- The moving part of a relief valve. It shuts a pressure seat until the oil lifts it against a spring, then reseats.
- Datum: the valve's mounting face, z = 0, positive away from the seat.
- Seat: sharp edge of a 3 mm hole at z = −21.
- Body: guide bore 7 from the seat to z = −8.5, then a spring bore of 12. Return holes of 3.5 leave the guide bore at z = −17.5. The spring's room has no other outlet.
- Spring: 11 outside, 7.4 inside, standing at z = −5.
- Adjuster stem: its end stops the poppet. It stands at z = 2.5 at the 20 MPa setting and at z = 1 at the highest, 23 MPa, where 1 mm of lift must remain.
- Runs in mineral oil, opening at every overload.
- 2,000 a year.

The cone strikes a sharp edge each time it closes, so the poppet is 100Cr6, turned, hardened to 60 HRC and ground on cone and guide.

A 60° cone centres itself in the 3 mm seat. Behind it the neck is 5 across, which leaves a ring-shaped path to the return holes. The guide is 6.95 across and 8 long, with 0.05 of play in its bore.

Oil that seeps past the guide would be trapped in the spring's room and hold the poppet down. A 2.5 mm hole down the middle and a 2 mm cross hole through the neck drain it to the return. The neck is weakest there, with about 9.4 mm² left: 23 x 7.07 / 9.4 = 17 MPa.

The 11 mm collar carries the whole end of the spring, and a 6.5 pin keeps the spring central. The pin ends at z = 0, which gives 2.5 mm of lift at 20 MPa and the required 1 mm at the highest setting.

The model, in OpenSCAD:

```openscad
// Relief poppet.

$fn = 96;

cone_rise = 0.5 / tan(30);  // of a 60 degree cone, for each mm of diameter
seat_z = -21;
side_port_z = -17.5;
relief_seat = 3;

poppet_tip = 1.2;
poppet_neck = 5;
poppet_guide = 6.95;
poppet_collar = 11;
spring_pin = 6.5;

poppet_guide_z = -15;
poppet_collar_z = -7;
poppet_spring_z = -5;
poppet_vent = 2.5;
poppet_cross = 2;

eps = 0.01;

// A 60 degree cone on the seat's edge, a guide, and a collar for the spring.
profile = [
    [poppet_tip, seat_z - (relief_seat - poppet_tip) * cone_rise],
    [poppet_neck, seat_z + (poppet_neck - relief_seat) * cone_rise],
    [poppet_neck, poppet_guide_z - 1],
    [poppet_guide, poppet_guide_z],
    [poppet_guide, poppet_collar_z],
    [poppet_collar, poppet_collar_z],
    [poppet_collar, poppet_spring_z],
    [spring_pin, poppet_spring_z],
    [spring_pin, -0.5],
    [spring_pin - 1, 0]
];

// Height of a 118 degree drill point.
function point(d) = d / 2 * tan(31);

// The solid that a closed list of [diameter, z] gives about the z axis.
module turned(profile) {
    rotate_extrude()
        polygon([for (p = profile) [p[0] / 2, p[1]]]);
}

module drilled(d, depth) {
    turned([[0, eps], [d, eps], [d, -depth], [0, -depth - point(d)]]);
}

// A cross hole along y, with its middle at x, z.
module across(x, z, d, length) {
    translate([x, 0, z])
        rotate([90, 0, 0])
            cylinder(d = d, h = length, center = true);
}

module poppet() {
    difference() {
        turned(concat([[0, profile[0][1]]], profile, [[0, 0]]));
        drilled(poppet_vent, -side_port_z);  // drains the spring's room
        across(0, side_port_z, poppet_cross, poppet_collar);
    }
}

poppet();
```
